Between the motor and gearbox of a drum motor sits a fixed part that centres both and holds the rotor's front bearing. Distances run from the stator's end face towards the gears.

- The stator ends in a 70 mm round seat, 4 mm long.
- Its winding stands out 24 mm, between 20.2 and 28.4 mm radius, and needs 2.5 mm of clearance.
- Bearing 6001 (28 mm outside, 8 mm wide) starts at 16 mm. It must slide in its seat and is pushed towards the gears against a stop.
- The gear housing's face is at 33 mm, with a 55 mm mouth to be centred. Planet gears run inside it from 35.75 mm and need a face to run against.
- Three 4 mm tie rods pass through on a 31 mm radius, in flutes pressed into the winding that keep it 2.5 mm from them.
- The drum's shell, 76 mm inside, turns round everything.
- Oil must be able to pass between the shell and the winding.
- Bending through the joint is 38 N·m. 10,000 a year.

This is a cup with a bearing boss inside, which A380 die casting makes in one piece. The seats are then turned from both sides.

The cup is 74 mm across, 1 mm clear of the shell all round, with walls of about 3 mm. Its 70.04 mm lip reaches 3.5 mm over the stator's seat, so the end faces meet first. At the gear end a 54.96 mm spigot enters the housing by 2.5 mm. Its face is 0.25 mm from the planets and keeps them on their pins.

The boss reaches back inside the winding, so the bearing takes no length of its own. It stays at least 2.8 mm from the copper. The bearing's seat is 28.02 mm and ends at a shoulder with a 23 mm eye.

The 5 mm floor starts at 28 mm, 4 mm beyond the winding, and takes the rods' clamp through 4.5 mm holes. Three 10 mm holes in the side wall pass the oil.

The model, in FreeCAD:

```python
"""Front shield."""

import math

import FreeCAD as App
import Part
from FreeCAD import Vector

STATOR_SEAT = 70
ROTOR_BEARING = (12, 28, 8)
ROTOR_BEARING_Z = 16
SHIELD_D, SHIELD_L, SHIELD_FLOOR, SHIELD_LIP, SHIELD_BAND, SHIELD_EYE = 74, 33, 5, 3.5, 8, 23
SPIGOT_PLAY, OIL_HOLE_D, OIL_HOLE_Z = 0.04, 10, 16
TIE_R = 31
RING_1_D = 55
BOX_SPIGOT = 2.5
THIRDS = (0, 120, 240)  # oil holes
BETWEEN = (60, 180, 300)  # tie rods


def section(*points):
    """Half section to revolve about z, from (radius, z) corners; a third number is the corner's radius."""
    corners = [Vector(p[0], 0, p[1]) for p in points]
    edges = []
    first = last = None
    for i, p in enumerate(points):
        start = end = corner = corners[i]
        arc = None
        if len(p) == 3:
            u = (corners[i - 1] - corner).normalize()
            v = (corners[(i + 1) % len(corners)] - corner).normalize()
            half = u.getAngle(v) / 2
            start = corner + u * (p[2] / math.tan(half))
            end = corner + v * (p[2] / math.tan(half))
            middle = corner + (u + v).normalize() * (p[2] / math.sin(half) - p[2])
            arc = Part.Arc(start, middle, end).toShape()
        if last is None:
            first = start
        else:
            edges.append(Part.LineSegment(last, start).toShape())
        if arc:
            edges.append(arc)
        last = end
    edges.append(Part.LineSegment(last, first).toShape())
    return Part.Face(Part.Wire(edges))


def round_about(radius, angles, z=0):
    turns = [App.Rotation(Vector(0, 0, 1), angle) for angle in angles]
    return [App.Placement(turn.multVec(Vector(radius, 0, z)), turn) for turn in turns]


FRONT_SEAT = (ROTOR_BEARING[1] / 2 + 0.01, ROTOR_BEARING_Z + ROTOR_BEARING[2])  # radius and depth
BOX_SPIGOT_R, SHIELD_TOP = (RING_1_D - SPIGOT_PLAY) / 2, SHIELD_L + BOX_SPIGOT
TIE_HOLES = round_about(TIE_R, BETWEEN, SHIELD_L)
OIL_HOLES = round_about(SHIELD_D / 2, THIRDS, OIL_HOLE_Z)


def shield_cup(seat, seat_end, middle):
    """z = 0 lies on the stack; middle is the outline from the floor's outside to the bearing's shoulder."""
    r, spigot, floor = SHIELD_D / 2, (STATOR_SEAT + SPIGOT_PLAY) / 2, SHIELD_L - SHIELD_FLOOR
    half = section((spigot, 0), (spigot, -SHIELD_LIP), (r, -SHIELD_LIP), (r, SHIELD_BAND), (r - 0.5, SHIELD_L, 1.5), *middle,
                   (SHIELD_EYE / 2, seat_end), (seat, seat_end), (seat, ROTOR_BEARING_Z - 0.5), (seat + 0.5, ROTOR_BEARING_Z - 1),
                   (seat + 3, ROTOR_BEARING_Z - 1), (seat + 3.5, floor, 1.5), (TIE_R + 2.3, floor, 1), (spigot - 1, 0))
    cup = half.revolve(Vector(0, 0, 0), Vector(0, 0, 1), 360)
    tie_hole = Part.makeCylinder(2.25, 4 * SHIELD_FLOOR, Vector(0, 0, -2 * SHIELD_FLOOR))
    oil_hole = Part.makeCylinder(OIL_HOLE_D / 2, 12, Vector(-6, 0, 0), Vector(1, 0, 0))
    holes = [tie_hole.transformed(place.toMatrix()) for place in TIE_HOLES]
    holes += [oil_hole.transformed(place.toMatrix()) for place in OIL_HOLES]
    return cup.cut(holes)


spigot, top = BOX_SPIGOT_R, SHIELD_TOP

result = shield_cup(*FRONT_SEAT, [(spigot, SHIELD_L), (spigot, top - 0.5), (spigot - 0.5, top), (SHIELD_EYE / 2, top)])
Part.show(result)
```
